A plastic mast, 21.3 mm across, stands upright against the inner face of a flat 9.5 mm panel on a small surface vehicle. Two of these clamps, 35 mm apart in height, hold it there.

Take the point where the mast touches the panel as datum. M4 screws come through the panel from its far side, 15.65 mm to each side of the mast's centre; the screws are 16 mm long. A fairing leaves free 30 mm out from the panel and 23 mm to one side of the mast's centre.

Wind and the weight of the mast's head make 1.5 N m at the clamps, so each may be pulled off the panel with 43 N. The mast is taken out for transport. Sun, salt and pool water. 20 a year.

A saddle over the mast, drawn against the panel, needs no second half: the panel is the other jaw. I sinter it in PA12, as 20 a year do not pay for a mould.

The seat is the mast's own 21.3 mm, and the ears stop 0.5 mm short of the panel, so the screws squeeze the mast before the ears land. The band is 12 mm wide and 5 mm thick; 43 N shared by its two sides is 0.4 MPa of plain pull. Bending is the greater part: if the mast bears only on the middle of the band, between screws 31.3 mm apart, 43 × 31.3 / 4 = 336 N mm makes 6.7 MPa there. Sintered PA12 breaks at some 45 MPa, so the band holds.

Brass M4 inserts go into 5 mm holes, 8 mm deep, in ears 10.5 mm thick. The 16 mm screws reach 6 mm into them. The clamp stands 26.3 mm off the panel and reaches 20.65 mm to each side, inside the fairing's gap.

The part in FreeCAD (millimetres):

```python
"""Mast clamp."""

import FreeCAD as App
import Part
from FreeCAD import Vector

MAST_D = 21.3
SADDLE_W = 12
SADDLE_WALL = 5
SADDLE_GAP = 0.5
SADDLE_REACH = 5
Y = Vector(0, 1, 0)


def both_ways(half):
    """An outline from its half at +x."""
    return half + [(-p[0], *p[1:]) for p in reversed(half)]


def upright_edges(shape, x, y):
    """The edges along z at (x, y) and (-x, y)."""
    places = [Vector(s * x, y, 0) for s in (1, -1)]
    return [e for e in shape.Edges if any(e.CenterOfMass.distanceToPoint(p) < 1e-3 for p in places)]


def holes(shape, places, along, d, depth):
    for p in places:
        shape = shape.cut(Part.makeCylinder(d / 2, depth, p, along))
    return shape


INSERT_DEPTH = 8
d = MAST_D

r, reach = d / 2, d / 2 + SADDLE_REACH
z = -SADDLE_W / 2

corners = both_ways([(reach + 5, SADDLE_GAP), (reach + 5, 11), (r + SADDLE_WALL, 11), (r + SADDLE_WALL, d + SADDLE_WALL)])
points = [Vector(u, v, z) for u, v in corners]
part = Part.Face(Part.makePolygon(points + points[:1])).extrude(Vector(0, 0, SADDLE_W))
part = part.makeFillet(2, upright_edges(part, reach + 5, 11))
part = part.makeFillet(r + 2, upright_edges(part, r + SADDLE_WALL, d + SADDLE_WALL))

# The mast's seat, open towards -y
arc = Part.Arc(Vector(r, r, z), Vector(0, d, z), Vector(-r, r, z)).toShape()
sides = Part.makePolygon([Vector(-r, r, z), Vector(-r, -r, z), Vector(r, -r, z), Vector(r, r, z)])
seat = Part.Face(Part.Wire([arc] + sides.Edges)).extrude(Vector(0, 0, SADDLE_W))
part = part.cut(seat)

part = holes(part, [Vector(s * reach, SADDLE_GAP, 0) for s in (1, -1)], Y, 5, INSERT_DEPTH)

result = part
Part.show(result)
```
